A short shaft links two belt stages in a robot's tool drive. The datum is the lower face of the lower bearing, z up.

- It runs in two 6201 bearings (12 x 32 x 10 mm), at z = 0 to 10 and z = 21 to 31.
- The lower pulley's hub bears on the lower bearing's inner ring. Its 10 mm bore ends at z = -20.35, in a recess.
- The upper pulley's hub bears on the upper inner ring, and its 10 mm bore ends at z = 46.3.
- Both pulleys have keyways for 3 mm keys, 12 mm long. Hubs are 16 mm in diameter.
- Peak torque is 3.5 N m, reversing at every move, and must not work the keys loose.
- The lower belt pulls 330 N sideways at z = -15. The shaft turns at up to 1,200 rpm.
- Each pulley comes off without disturbing the bearings.
- We need 1,200 a year.

Keys alone would rattle loose under reversing torque, so I let friction carry it. An M4 screw in each end of the shaft draws its pulley against the bearing's inner ring. Its 7 mm head would pass through the 10 mm bore, so a steel washer, 12 mm across and 2.5 mm thick, lies under it and bears on the pulley. At about 4 kN and 7 mm mean radius, with a friction of 0.15, that holds 4.2 N m against 3.5. The keys are the reserve.

For this to work the clamp must close on the pulleys and not on the shaft. The ends therefore stop 0.5 mm short of the pulleys' bores, and the bearing seats stop 0.5 mm short of the rings' outer faces. A 16 mm collar, 11 mm long, takes the thrust between the bearings. The whole shaft is 65.65 mm long.

Bending stress peaks at the lower step to 10 mm: 330 x 15.5 = 5,100 N mm, or 53 MPa, mild for C45. Keyway and thread both end before that step. Between them only 1.2 mm of wall remains.

It is turned from bar, and both 12 mm seats are ground in one setting so that they line up.

The part in CadQuery (millimetres):

```python
"""Countershaft. z = 0 is its lower end, 19.85 mm below the lower face of the lower bearing; z is up."""

import cadquery as cq

THREAD_DEPTH = {3: 9, 4: 13, 5: 13, 6: 16}  # of blind holes
FIT = 0.03  # a spigot is this much under its H7 seat
LEAD_IN = 0.5
PLATE_T = 8
J4_SERVO_SHOULDER = 6
RETAINER_T = 2.5
J4_BELT_W = 20
J4_MOTOR_BELT_W = 9
PULLEY_FLANGE, PULLEY_PLAY = 1.2, 1.3
FRAME_Z = 233
FRAME_H = 54
NOSE_BOSS_H = 9
RIM_H = 6
SPLINE_NUT_UP = 19
SPLINE_PULLEY_W = 21
BALL_BEARING = (12, 32, 10)
BEARING_GAP = 11
BEARING_RISE = 6.5
COUNTER_END, COUNTER_COLLAR, COUNTER_KEY, COUNTER_KEY_L, SEAT_TIGHT = 10, 16, 3, 12, 0.01
END_RECESS = (13, RETAINER_T + 4)
END_GAP = 0.5
J4_PLATE_T = 6
J4_STANDOFF = (10, 18, 15)
DECK_Z = FRAME_Z + FRAME_H + RIM_H
SPLINE_Z = FRAME_Z - NOSE_BOSS_H
BEARING_STACK = 2 * BALL_BEARING[2] + BEARING_GAP
BEARING_Z = DECK_Z + BEARING_RISE - BEARING_STACK
J4_PLATE_Z = DECK_Z + PLATE_T + J4_STANDOFF[2]

# From the belt's middle to each face.
J4_PULLEY_RIM = (J4_MOTOR_BELT_W + PULLEY_PLAY) / 2 + PULLEY_FLANGE
PINION_RIM = (J4_BELT_W + PULLEY_PLAY) / 2 + PULLEY_FLANGE
COUNTER_PULLEY_RIM = (J4_MOTOR_BELT_W + PULLEY_PLAY) / 2

J4_BELT_Z = SPLINE_Z + SPLINE_NUT_UP + SPLINE_PULLEY_W / 2
J4_MOTOR_BELT_Z = J4_PLATE_Z + J4_PLATE_T - J4_SERVO_SHOULDER - J4_PULLEY_RIM
COUNTER_Z = J4_BELT_Z - PINION_RIM + END_RECESS[1] + END_GAP
COUNTER_L = J4_MOTOR_BELT_Z + COUNTER_PULLEY_RIM - END_GAP - COUNTER_Z


def turned(d, bottom, top):
    return cq.Workplane("XY", origin=(0, 0, bottom)).circle(d / 2).extrude(top - bottom)


# Two k5 bearing seats beside a collar, and ends for the pulleys. Each seat stops short of its bearing's outer face.
bore, _, width = BALL_BEARING
low = BEARING_Z - COUNTER_Z
high = low + BEARING_STACK
end, seat = COUNTER_END - FIT, bore + SEAT_TIGHT

ends = turned(end, 0, COUNTER_L).faces("|Z").edges().chamfer(LEAD_IN)
seats = turned(seat, low + END_GAP, high - END_GAP).faces("|Z").edges().chamfer(LEAD_IN)
collar = turned(COUNTER_COLLAR, low + width, high - width)

COUNTER_KEY_FLOOR = COUNTER_END / 2 - 0.6 * COUNTER_KEY
keyway_middle = (COUNTER_KEY_L - COUNTER_KEY) / 2

# Slots with round ends that run out through the ends of the shaft.
keyways = (
    cq.Workplane("YZ", origin=(COUNTER_KEY_FLOOR, 0, 0))
    .pushPoints([(0, keyway_middle), (0, COUNTER_L - keyway_middle)])
    .slot2D(COUNTER_KEY_L + 2 * COUNTER_KEY, COUNTER_KEY, 90)
    .extrude(COUNTER_END / 2 - COUNTER_KEY_FLOOR)
)

shaft = (
    ends.union(seats)
    .union(collar)
    .cut(keyways)
    .faces("<Z").workplane(origin=(0, 0, 0)).hole(4, THREAD_DEPTH[4])
    .faces(">Z").workplane(origin=(0, 0, 0)).hole(4, THREAD_DEPTH[4])
)

result = shaft
```
